A rover's front bumper must come off after a knock, and this part is what it screws to. Two upright steel tubes, 22 mm in diameter and 64 between axes, form the nose of the frame; your part sits across their fronts, and a steel plate 22 behind it leaves no room for a spanner. The bumper brings a flat steel strap 4 thick and 30 high, with two M8 × 12 cap screws 24 apart, centred between the tubes. There are two such places, one 90 above the other, and the same part serves both. In a 3 g collision at the top of the bumper, the lower one is pulled forward with 4 kN through its two screws, while the upper one is pushed back with 7.5 kN. Ten a year, used outdoors.

The screws can't be reached from behind once the frame is built, so the part must hold the threads itself. A plain plate of S235, 8 mm thick, gives the M8 screws one diameter of thread, and 12 less the strap's 4 ends flush with its back.

The pull decides the thickness too. Each screw takes 2 kN, and what holds the plate against it is the weld at the plate's end, up to 26 mm from the screw, so as much as 52 N m bends the plate at the hole. There 22 mm of width is left: 52,000 / (22 × 8² / 6) = 222 MPa, just below the yield of 235 even if the welds don't stiffen the plate's ends.

It is 76 long, 6 past each tube's axis, which leaves a groove for the weld, and 30 high like the strap. I have it laser-cut, and drill and tap it only in the welded frame, so that heat can't shift the threads.

The part in build123d (millimetres):

```python
"""Nose plate."""

from build123d import *

SIDES = {1: "left", -1: "right"}
LOW = (Align.CENTER, Align.CENTER, Align.MIN)
RAIL_X = 32
THICK_T = 8
BUMPER_BOLT_X = 12
STRAP_H = 30


def holes(d, points, top=40, depth=80):
    with Locations([(x, y, top - depth) for x, y in points]):
        Cylinder(d / 2, depth, align=LOW, mode=Mode.SUBTRACT)


with BuildPart() as plate:
    with BuildSketch():
        RectangleRounded(2 * RAIL_X + 12, STRAP_H, 4)
    extrude(amount=THICK_T)
    holes(8, [(s * BUMPER_BOLT_X, 0) for s in SIDES])

result = plate.part
```
